- A bench printer's work surface is a shallow trough of painted steel in two lengths, with a 0.4 mm seam across it. This part stops spilled liquid from running over the seam.
- Datum: middle of the trough's floor, at the seam.
- The floor is flat to x ±103, then rises at 45°, with an inside bend radius of 1.5 mm.
- On the wet side the slopes end as rims 3.3 mm high, at x ±106.3.
- The liquid is ink and wash with ketone solvent, as deep as the rims at most. There is no other load.
- Nothing moves within 10 mm above the floor here.
- It must stay put when the surface is wiped.
- Yearly need: 200.

Ketones swell many rubbers; EPDM bears them. A strip 5 mm thick is cut from sheet by laser, so the trough's section becomes the cut outline and no mould is needed.

The lower edge copies the trough: 206 mm of flat, 1.5 mm rounds in the bends, and 45° flanks out to x ±106.5, just past the rims. It is 5 mm high, 1.7 mm more than the rims, so a flooded tray spills over its rims before it tops the dam.

Glued centrally over the seam, its 5 mm thickness leaves over 2 mm of glue land on each length of trough.

The glue is not chosen yet. It must grip EPDM, which is hard to bond, and bear ketones, which soften cyanoacrylate and contact glue. Before the first batch, a strip glued to a painted offcut of the trough must still be tight and fast after a soak in the wash.

The model, in FreeCAD:

```python
"""Deck seal, for the trough, which the code calls a deck.

Drawn lying: y is the height over the trough's floor, z runs along the trough, and the seam comes at half of SEAL_T.
"""

import math
import FreeCAD as App
import Part
from FreeCAD import Vector

CHANNEL_W, CHANNEL_H = 224, 9
DECK_W = CHANNEL_W - 2 * CHANNEL_H
SHELL_R = 1.5
RIM_L = 5  # length of each rim up its slope, along the sheet's middle line
SEAL_H, SEAL_T = 5, 5

RIM_RISE = RIM_L * math.sin(math.radians(45))

half = DECK_W / 2
outline = Part.makePolygon([
    Vector(-half, 0, 0),
    Vector(half, 0, 0),
    Vector(half + RIM_RISE, RIM_RISE, 0),
    Vector(half + RIM_RISE, SEAL_H, 0),
    Vector(-half - RIM_RISE, SEAL_H, 0),
    Vector(-half - RIM_RISE, RIM_RISE, 0),
    Vector(-half, 0, 0),
])
seal = Part.Face(outline).extrude(Vector(0, 0, SEAL_T))
corners = [e for e in seal.Edges if abs(e.CenterOfMass.y) < 0.01 and abs(e.CenterOfMass.z - SEAL_T / 2) < 0.01]
seal = seal.makeFillet(SHELL_R, corners)

result = seal
Part.show(result)
```
